We need the small gear that doubles the stroke of a lifting column. It rolls on a fixed steel rack and drives a second, moving one on its opposite side. Both racks are module 1 with a 20° pressure angle, 14 mm wide, and their pitch lines are 20 mm apart. The gear turns on a fixed, hardened 6 mm pin, in a slot 14.6 mm wide. Each lift is 125 mm of rolling, about two turns, several times a day. Each rack loads it with about 310 N in use, and 830 N if the drive stalls. It is hidden inside the column and will rarely see grease. Quantity: 120 a year.

Pitch lines 20 mm apart at module 1 give 20 teeth, enough to avoid undercutting at 20°. The tips are 22 mm across. I make the gear 14 mm wide, as wide as the racks, which leaves 0.3 mm on each side in the slot.

With one tooth taking the whole stall load, bending is 830 / (14 × 1 × 0.32) = 185 MPa. Hard-drawn phosphor bronze carries that, and in use the figure is about 70. Bronze also runs directly on the hardened pin, so there is no bush. The pressure there is 2 × 310 / (6 × 14) = 7.4 MPa, at very low speed.

The bore is 6.05 mm, a running fit. Teeth are thinned by 0.08 mm, so that the gear can't bind between two racks. The blank is turned and reamed in one chucking, which keeps bore and outside true, and then hobbed.

CAD program (build123d, mm):

```python
"""Pinion."""

import math
from build123d import *

SIDES = (-1, 1)
MODULE = 1
PINION_TEETH = 20
RACK_W = 14
BACKLASH = 0.08
TOOTH_PITCH = math.pi * MODULE
PIN_D = 6


def polar(radius, angle):
    return radius * math.cos(math.radians(angle)), radius * math.sin(math.radians(angle))


pitch_r = MODULE * PINION_TEETH / 2
base_r, root_r = pitch_r * math.cos(math.radians(20)), pitch_r - 1.25 * MODULE

def flank(r):
    """Half the angle of an involute tooth at a radius."""
    at = math.acos(min(base_r / r, 1))
    return math.degrees((TOOTH_PITCH / 4 - BACKLASH / 2) / pitch_r + math.tan(math.radians(20)) - math.radians(20) - math.tan(at) + at)

radii = [base_r + (pitch_r + MODULE - base_r) * k / 4 for k in range(5)]
with BuildPart() as pinion:
    with BuildSketch() as tooth:
        with BuildLine():
            for s in SIDES:
                Spline(*[polar(r, s * flank(r)) for r in radii])
                Polyline((0, 0), polar(base_r, s * flank(base_r)))
            ThreePointArc(*[polar(radii[-1], s * flank(radii[-1])) for s in (-1, 0, 1)])
        make_face()
        one = tooth.face()
        Circle(root_r)
        with PolarLocations(0, PINION_TEETH):
            add(one)
        Circle(PIN_D / 2 + 0.025, mode=Mode.SUBTRACT)
    extrude(amount=RACK_W)

result = pinion.part
```
